Two upright side members join a scrubber's brush deck to the parallel links that raise and lower it. Design one side; 400 a year.

Datum: the top of the deck plate, beside the brush axis, with x toward the tail.
- The deck plate is 4 mm steel and runs from x = −68 to +110. It has two slots of 20.3 × 4.3 mm, at x = −36 and +78, in line with this part.
- Two links pivot on its outer side at x = 0, at heights of 49 and 139 mm. Their 8 mm shoulder screws have M6 threads that pass through this part to nuts.
- If the tools catch on a sill, the drive pushes with 350 N at floor level. That puts 460 N on the lower pivot and 280 N the other way on the upper one.
- With the deck raised, frame rails lie 209 mm above the datum.
- Dirty water splashes up from below.

The given forces run parallel to the part, so a flat plate will do. I laser cut it from 4 mm S235, weld it to the deck plate and powder coat them together.

Two tabs, 20 mm long and 3.5 mm deep, drop into the deck's slots. They locate the cheek for welding and stop 0.5 mm short of the deck's underside. The foot meets the deck over 160 mm, between its rounded corners, for a long weld.

From a point 21 mm above the deck, the sides step in, then slope to a 32 mm wide head, 16 mm above the upper pivot. At the lower pivot the plate is still about 90 mm wide. The bending there is 280 N × 90 mm = 25 Nm, or roughly 5 MPa. The pivot holes are 6.4 mm, so the screws' 8 mm shoulders seat on the plate's face. The highest bearing pressure is 460 / (6 × 4) = 19 MPa.

The part in CadQuery (millimetres):

```python
"""Deck cheek, drawn flat: x runs toward the tail, and y up from the floor with the deck raised. The brief's datum is at x = 0, y = 151."""

import cadquery as cq

TAB_L = 20
LIFT = 50
DECK_Z = 147
DECK_T = 4
PIVOT_Z = (175, 265)

CHEEK_TABS = (-36, 78)
DECK_TOP, DECK_SPAN = DECK_Z + DECK_T, (-68, 110)
DECK_PINS = [(0, z + LIFT / 2) for z in PIVOT_Z]

(x0, x1), top = DECK_SPAN, DECK_PINS[1][1] + 16

tabs = (
    cq.Workplane("XY")
    .pushPoints([(x, DECK_TOP - (DECK_T - 0.5) / 2) for x in CHEEK_TABS])
    .box(TAB_L, DECK_T - 0.5, DECK_T)
)

result = (
    cq.Workplane("XY")
    .workplane(offset=-DECK_T / 2)
    .polyline([(x0 + 6, DECK_TOP), (x1 - 6, DECK_TOP), (x1 - 6, 172), (56, 172), (16, top), (-16, top), (-50, 172), (x0 + 6, 172)])
    .close()
    .extrude(DECK_T)
    .edges("|Z")
    .fillet(3)
    .union(tabs)
    .faces(">Z")
    .workplane(origin=(0, 0, 0))
    .pushPoints(DECK_PINS)
    .hole(6.4)
)
```
